Filtered air from a waste bottle, 12 L/min with traces of ethanol and bleach vapour, passes through the lid of an aspirator at this fitting, which must stay tight at 0.85 bar of vacuum. Heights count from the lid's outer face: the lid is 3 mm thick with a 12.5 mm hole and is gripped from below by an M12×1.5 nut 6 mm high; above, a hose nozzle with 14 mm of M12×1.5 thread and a 19.6 mm flange screws in by hand at 20 mm, sealed by a 12 × 1.5 mm O-ring; below, a hose of 7 mm bore begins 13 mm under the face. Pushing the outer hose on loads the fitting downward with up to about 60 N, the flat seat on the lid reaches 15 mm from the axis, and the yearly need is 2,000.

Two threads, a seal seat and a hose tail on one axis make a compact injection moulding. Glass-filled PPS keeps its threads under lasting tension and stands the traces of vapour.

A flange 23 mm across rests on the lid and takes the 60 N of a hose being pushed on, so the nut below only has to clamp. The threaded shank is 12 mm long: 3 mm for the lid, 6 mm for the nut and 3 mm over. Under it follow 16 mm of barbs, 8 mm across on a 7 mm hose.

The O-ring lies in a seat 1.15 mm deep. The nozzle's flange closes on the rim and squeezes the 1.5 mm ring by 23%. Twenty flutes round the upper part let fingers hold the socket while the nozzle is turned.

The bore is 4.8 mm at its narrowest. At 12 L/min the air moves there at 200,000 / 18.1 mm² = 11 m/s.

The part in CadQuery (millimetres):

```python
"""Inlet socket."""

import cadquery as cq

SOCKET_H = 20
PORT_D = 12
PORT_L = 14
GLAND_D, GLAND_H = 15.8, 1.15  # for O-ring 12x1.5
BARB_L = 16


def barbs(start, end, root=3.55, crest=4, count=3):
    """Profile of a hose tail from its foot to its tip; as given, for hose of 7 mm bore."""
    step = (end - start) / (count + 0.5)
    teeth = [(r, end - k * step) for k in range(count, 0, -1) for r in (root, crest)]
    return [(root, start), *teeth, (root, end)]


def port_bore(top):
    """Profile of a threaded port with its O-ring seat, from the mouth down."""
    return [(GLAND_D / 2, top), (GLAND_D / 2, top - GLAND_H), (PORT_D / 2, top - GLAND_H), (PORT_D / 2, top - PORT_L - 1.5)]


profile = [
    *port_bore(SOCKET_H), (5.8, 3), (2.4, 1), (2.7, -12 - BARB_L),
    *barbs(-12, -12 - BARB_L)[::-1], (PORT_D / 2, -12), (PORT_D / 2, 0),
    (11.5, 0), (11.4, 9), (9.7, 9.2), (9.5, SOCKET_H),
]

socket = (
    cq.Workplane("XZ")
    .polyline(profile)
    .close()
    .revolve(360, (0, 0, 0), (0, 1, 0))
    .edges(cq.selectors.RadiusNthSelector(-2))  # upper rim of the flange
    .fillet(0.6)
)

flute = cq.Solid.makeCone(0.6, 0.8, SOCKET_H - 11)
flutes = (
    cq.Workplane("XY", origin=(0, 0, 11))
    .polarArray(9.9, 0, 360, 20)
    .eachpoint(lambda loc: flute.moved(loc), useLocalCoordinates=True)
)

result = socket.cut(flutes)
```
